Two push buttons on the rear deck of a toy need caps that reach down to switches on small boards inside. Use the top of the switch's stem as datum, upward positive.

The stem is 3.5 mm across, moves 0.25 mm and needs 1.6 N. The housing's roof begins at 4.4 mm, and the deck above it ends at 9.2 mm; a 7.8 mm hole passes through both. The cap is dropped in from below before the switch goes under it, and it must never come out through the top. It should stand at least 2 mm above the deck, even when pressed. A hard thumb may push with 70 N.

Make it for 400,000 pieces a year, indoor use, no lubrication.

A cap 7.4 mm across leaves 0.2 mm all round in its hole, so it slides freely. The hole guides it over only 4.8 mm, so it can lean about 5 degrees, which moves its top by nearly 0.5 mm. It ends at 11.9 mm, which is 2.7 mm above the deck and still 2.7 - 0.6 = 2.1 mm when pressed to its stop; a cap 0.3 mm lower would stand only 1.8 mm there.

A flange 9.4 mm across keeps it in. It is 1.2 mm thick and its top lies 0.5 mm below the roof, so the button rests on the switch and never hangs from the roof.

It is moulded in ABS. A solid plug this thick would sink on the face that people see, so I core it from below as a ring-shaped channel. That leaves a skin about 1 mm thick, a 1.8 mm top and a centre stem that widens upward from 2.6 to 3 mm. The stem's 3 mm root can still leave a faint sink in the middle of the top; if the first mouldings show it, the stem becomes a cross of 1 mm blades. The stem presses the middle of the switch. If nothing else stopped the cap, all 70 N would land on the switch's stem, and small switches of this kind commonly allow only 30 to 50 N. So the stem ends 1 mm above the datum and is tipped with a 1 mm pad of 50 Shore A silicone, 2.6 mm across, cut from sheet with an adhesive back and stuck on before the cap is dropped in. The skin reaches down past it, to 0.7 mm below the datum. The top of the switch's 6 mm square body lies 1.5 mm below the datum, but four rivet heads, 0.84 mm across, stand 0.2 mm above it right under the skin, so this leaves 1.3 - 0.7 = 0.6 mm to go. The switch works well before that: it moves 0.25 mm, and at 1.6 N the pad gives less than 0.1 mm. At the stop the pad is squeezed by 0.6 - 0.25 = 0.35 mm, and the switch's stem sees only about 10 N. The rivet heads take the other 60 N, at 60 / 2.2 = 27 MPa, which ABS bears. So the button withstands the hard thumb. The upper edge is rounded to 1.2 mm for the thumb.

The part in CadQuery (millimetres):

```python
"""Button. Z = 0 lies 7.8 mm below the datum, the top of the switch's stem; Z points up."""

import cadquery as cq

BOARD_T = 1.6
DECK_Z = 14.0
BUTTON_D = 7.4
BUTTON_TOP = 19.7
KEY_BOARD_Z = 1.2
PAD_T = 1.0  # silicone pad, stuck to the stem's end
SKIN_REACH = 0.7  # below the top of the switch's stem; a hard push ends on the switch's body

KEY_TOP = KEY_BOARD_Z + BOARD_T + 5  # top of the tactile switch

r, flange = BUTTON_D / 2, DECK_Z - 2.3
tip, foot = KEY_TOP + PAD_T, KEY_TOP - SKIN_REACH  # lower ends of the stem and of the skin
button = (
    cq.Workplane("XZ")
    .polyline([
        (0, tip), (1.3, tip), (1.5, BUTTON_TOP - 1.8), (r - 1.15, BUTTON_TOP - 1.8),
        (r - 1.05, foot), (r, foot), (r + 0.05, flange - 1.2), (r + 1, flange - 1.2),
        (r + 1, flange), (r, flange), (r - 0.1, BUTTON_TOP), (0, BUTTON_TOP),
    ])
    .close()
    .revolve(360, (0, 0, 0), (0, 1, 0))
    .faces(">Z").edges().fillet(1.2)
)

result = button
```
